A 48 V capacitor bank in a medical laser stores 1.5 kJ, and a dropped spanner must not bridge its two bus bars. The bars are 20 mm wide, with their centres 16 mm either side of a middle line. Measured along that line from the front lug bolts, they run from −12 to 410 mm, and the cable lugs reach forward to −26. The M8 bolt heads stand 11 mm above the bars. Four insulating pillars with M4 threads rise 15 mm from the bars, at 123 and 343 mm along. Technicians want to see the terminals without taking anything off. One is needed per machine, 150 a year.

To insulate and be seen through, the cover is 2 mm clear polycarbonate, which does not shatter when a tool lands on it. It stays flat, so laser cutting makes it in one step with no tool, though it browns the edges.

It measures 90 × 462 mm. That is 19 mm past the bars on each side, 20 mm past their rear end and 6 mm past the lugs in front, so a spanner lying across the edge does not easily reach both bars. Corners have an 8 mm radius. Four 4.5 mm holes match the pillars.

On 15 mm pillars the sheet clears the bolt heads by 4 mm. The front end runs 155 mm past its nearest screws and is soft: a finger will press it onto the bolt heads. It still insulates there, so I accept that and add no more pillars.

The model, in FreeCAD:

```python
"""Bus cover. The bars' middle line is at x = 190 and the front lug bolts are at y = 72, with y running to the rear; the underside rests on the pillars at z = 0."""

import FreeCAD as App
import Part
from FreeCAD import Vector


CAPACITOR_X = 190
CAPACITOR_Y = (140, 250, 360, 470)
CAPACITOR_D = 100
TERMINAL_X = 16
LUG_Y = 72
BUS_POSTS = (195, 415)
BUS_COVER_T = 2
CLEAR = {2: 2.4, 3: 3.4, 4: 4.5, 5: 5.5, 6: 6.6, 8: 9, 12: 13.5}


def span(width, about=0):
    return about - width / 2, about + width / 2


def rounded(x, y, radius):
    """A rectangle between two x and two y, with round corners."""
    x0, x1 = x
    y0, y1 = y
    r = radius
    up = Vector(0, 0, 1)
    return Part.Face(Part.Wire([
        Part.makeLine(Vector(x0 + r, y0, 0), Vector(x1 - r, y0, 0)),
        Part.makeCircle(r, Vector(x1 - r, y0 + r, 0), up, 270, 360),
        Part.makeLine(Vector(x1, y0 + r, 0), Vector(x1, y1 - r, 0)),
        Part.makeCircle(r, Vector(x1 - r, y1 - r, 0), up, 0, 90),
        Part.makeLine(Vector(x1 - r, y1, 0), Vector(x0 + r, y1, 0)),
        Part.makeCircle(r, Vector(x0 + r, y1 - r, 0), up, 90, 180),
        Part.makeLine(Vector(x0, y1 - r, 0), Vector(x0, y0 + r, 0)),
        Part.makeCircle(r, Vector(x0 + r, y0 + r, 0), up, 180, 270),
    ]))


BUS_COVER_SCREWS = [(CAPACITOR_X + x, y) for x in (-TERMINAL_X, TERMINAL_X) for y in BUS_POSTS]

cover = rounded(span(CAPACITOR_D - 10, CAPACITOR_X), (LUG_Y - 32, CAPACITOR_Y[-1] + 32), 8).extrude(Vector(0, 0, BUS_COVER_T))
for x, y in BUS_COVER_SCREWS:
    cover = cover.cut(Part.makeCylinder(CLEAR[4] / 2, BUS_COVER_T + 2, Vector(x, y, -1)))

result = cover
Part.show(result)
```
